An air piston that pulls a hollow rod down and takes side load from it. Heights count from the piston's underside.

- Bore 63 mm. Bought rings: wear band 63 x 60 x 9.7, seal 63 x 53 x 4.1, magnet 62 x 55 x 5.
- A rubber pad on top, 3 mm thick, 45.4 x 56 mm, meets its stop at 30. Another pad stops the underside. Air must pass both; the upper pad's stop has four grooves of its own for this.
- The rod's end face, 40 mm across, sits at 28.5. Its bore is 31 mm for 5 mm, then M30 x 1 to 17 mm deep. The joint is airtight and tightened to 200 N m.
- A lift spring, 42 mm outside, pushes at 18.
- A damper in the rod reaches down to 46. Its 10 mm stem, flatted 3.5 mm from the axis, ends at 38.5 and mustn't turn. A 2.5 mm dowel at radius 10 ends at 42 and must stop at 20 and 180 degrees, counted anticlockwise from above with the stem's flat facing 90.
- Loads: 15.7 kN sideways at the wear band; 10 bar.
- 1,500 a year.

The piston is turned from 6061-T6. Stud, pilot and ring grooves come from one chucking, so band and rod run true.

The wear band sits lowest, from 2 to 11.9 mm, which gives the longest span to the rod's guide. Seal and magnet follow above. The 15.7 kN bends the stud's 28.4 mm neck with up to 440 N m, or 196 N/mm2 if the clamped shoulder helps with nothing. The pilot carries an O-ring.

The stud's top has a socket, 12 x 8.8 mm and 6.5 mm deep, that fits the flatted stem one way only. An arc track 3 mm wide has ends that stop the dowel.

A 44 mm recess takes the spring. In its floor, four 8 mm holes take a pin key: 200 N m at radius 10 is 5 kN a hole, or 89 N/mm2 over 7 mm of depth.

Four grooves under the rim pass the air at the lower pad; at the upper one the stop's own grooves do. A lip with a neck holds the upper pad.

The model, in build123d:

```python
"""Piston."""

import math
from build123d import *

RELIEF_W, RELIEF_DEEP = 2, 0.8  # thread relief
EDGE = 0.3
LEAD_IN = 0.5
AIR_GROOVES, AIR_GROOVE_W, AIR_GROOVE_DEEP = 4, 4, 1.2  # under the rim: let the air past the lower pad to the whole piston
GROOVE_W = 2.1
GROOVE_DEEP = 1.2
BORE, STROKE = 63, 30
BARREL_L = 107
BORE_CLIP_GROOVE = (67, 11, 2.15)  # DIN 472 64 x 2
SPIGOT_L = 21
PAD_ID = 47
PAD_T = 3
LIP_H, LIP_NECK_D, LIP_NECK, SPRING_ROOM = 1.5, 46, 1, 44  # the neck leaves a barb that keeps the pad on
BORE_CLIP_T = 2
CAP_Z = BORE_CLIP_GROOVE[1] + BORE_CLIP_T
CAP_H = 10
PISTON_Z = CAP_Z + CAP_H + PAD_T + STROKE
PISTON_D, PISTON_H, PISTON_RECESS = 62.4, BARREL_L - SPIGOT_L - PAD_T - PISTON_Z, 18
PILOT_D, PILOT_L, PISTON_THREAD_D, PISTON_STUD = 31, 4.5, 30, 15.5
PISTON_SEAT = PISTON_H + LIP_H
PISTON_L, PILOT_TURNED = PISTON_SEAT + PISTON_STUD, PILOT_D - 0.04
PISTON_OUTSIDE = [(PISTON_D, 0, LEAD_IN), (PISTON_D, PISTON_H, LEAD_IN), (PAD_ID, PISTON_H), (PAD_ID, PISTON_SEAT, EDGE),
                  (PILOT_TURNED, PISTON_SEAT), (PILOT_TURNED, PISTON_SEAT + PILOT_L, EDGE),
                  (PISTON_THREAD_D, PISTON_SEAT + PILOT_L), (PISTON_THREAD_D, PISTON_L, RELIEF_DEEP)]
PISTON_INSIDE = [(SPRING_ROOM, 0, LEAD_IN), (SPRING_ROOM, PISTON_RECESS)]
BAND_GROOVE, PISTON_SEAL_GROOVE, MAGNET_GROOVE = (60, 2, 9.9), (53, 13.5, 4.5), (55, 20, 5.1)
PILOT_GROOVE, PISTON_NECK = (PILOT_D - 2 * GROOVE_DEEP, PISTON_SEAT + 1.2, GROOVE_W), (LIP_NECK_D, PISTON_H, LIP_NECK)
PISTON_RELIEF = (PISTON_THREAD_D - 2 * RELIEF_DEEP, PISTON_SEAT + PILOT_L, RELIEF_W)
SPANNER_HOLES, SPANNER_D, SPANNER_DEEP, SPANNER_AT = 4, 8, 7, 10  # for a pin key: 200 N m
SOFT_STOP = 20
HARD_STOP = 180
STEM_D = 10
STOP_PIN_D = 2.5
STOP_PIN_AT = 10
STOP_GROOVE_W, STOP_GROOVE_DEEP = 3, 3  # its track in the piston, whose ends are the two stops
STOP_INSET = math.degrees((STOP_GROOVE_W - STOP_PIN_D) / 2 / STOP_PIN_AT)
STOP_GROOVE = (SOFT_STOP + STOP_INSET, HARD_STOP - STOP_INSET)
STEM_FLAT = 3.5
SOCKET_L, SOCKET_PLAY, SOCKET_DEEP, SOCKET_R = 12, 0.1, 6.5, 2
SOCKET_SIDES = (-STEM_D / 2 - 2 * SOCKET_PLAY, STEM_FLAT + SOCKET_PLAY)


def chamfered(points):
    """A turned outline as plain (diameter, height) points: a corner that has a third value is cut at 45 degrees."""
    out = []
    for k, (d, z, *cut) in enumerate(points):
        if not cut:
            out.append((d, z))
            continue
        for other in (points[k - 1], points[(k + 1) % len(points)]):
            run = math.hypot((other[0] - d) / 2, other[1] - z)
            out.append((d + (other[0] - d) * cut[0] / run, z + (other[1] - z) * cut[0] / run))
    return out


def half_section(outside, inside=None):
    """The face that is revolved about Z: between two outlines, or from the axis to one."""
    inside = inside or [(0, outside[0][1]), (0, outside[-1][1])]
    with BuildSketch(Plane.XZ) as sketch:
        with BuildLine():
            Polyline(*[(d / 2, z) for d, z in chamfered(outside + inside[::-1])], close=True)
        make_face()
    return sketch.sketch


def groove_section(groove, from_d):
    """The face of a groove, from its floor out (or in) to the diameter from_d."""
    d, z, width = groove
    return half_section([(from_d, z), (from_d, z + width)], [(d, z), (d, z + width)])


def drilled(*steps, point=140):
    """The face of a blind hole that runs down from z = 0 in steps of (diameter, depth), and ends in the drill's point."""
    outline, top = [], 0
    for d, deep in steps:
        outline += [(d, -top), (d, -deep)]
        top = deep
    return half_section(outline, [(0, 0), (0, -top - d / 2 / math.tan(math.radians(point / 2)))])


def bored(*steps, point=140):
    """The same hole as a solid, to be placed and subtracted."""
    with BuildPart() as hole:
        revolve(drilled(*steps, point=point), Axis.Z)
    return hole.part


def radial_slots(count, reach, width, deep):
    """Slots that run outward from the axis, from z = 0 up."""
    with BuildPart() as slots:
        with PolarLocations(0, count):
            Box(reach, width, deep, align=(Align.MIN, Align.CENTER, Align.MIN))
    return slots.part


UNDER = (180, 0, 0)

with BuildPart() as piston:
    revolve(half_section(PISTON_OUTSIDE, [*PISTON_INSIDE, (0, PISTON_RECESS), (0, PISTON_L)]), Axis.Z)
    for groove in (BAND_GROOVE, PISTON_SEAL_GROOVE, MAGNET_GROOVE, PISTON_NECK, PILOT_GROOVE, PISTON_RELIEF):
        revolve(groove_section(groove, BORE), Axis.Z, mode=Mode.SUBTRACT)
    add(radial_slots(AIR_GROOVES, BORE, AIR_GROOVE_W, AIR_GROOVE_DEEP), mode=Mode.SUBTRACT)
    with BuildSketch(Plane.XY.offset(PISTON_L)):  # holds the damper's stem against turning
        with Locations((0, sum(SOCKET_SIDES) / 2)):
            RectangleRounded(SOCKET_L, SOCKET_SIDES[1] - SOCKET_SIDES[0], SOCKET_R)
    extrude(amount=-SOCKET_DEEP, mode=Mode.SUBTRACT)
    with BuildSketch(Plane.XY.offset(PISTON_L)):
        with BuildLine(mode=Mode.PRIVATE):
            track = CenterArc((0, 0), STOP_PIN_AT, STOP_GROOVE[0], STOP_GROOVE[1] - STOP_GROOVE[0])
        SlotArc(track, STOP_GROOVE_W)
    extrude(amount=-STOP_GROOVE_DEEP, mode=Mode.SUBTRACT)
    with Locations(Location((0, 0, PISTON_RECESS), UNDER)):
        with PolarLocations(SPANNER_AT, SPANNER_HOLES):
            add(bored((SPANNER_D, SPANNER_DEEP)), mode=Mode.SUBTRACT)

result = piston.part
```
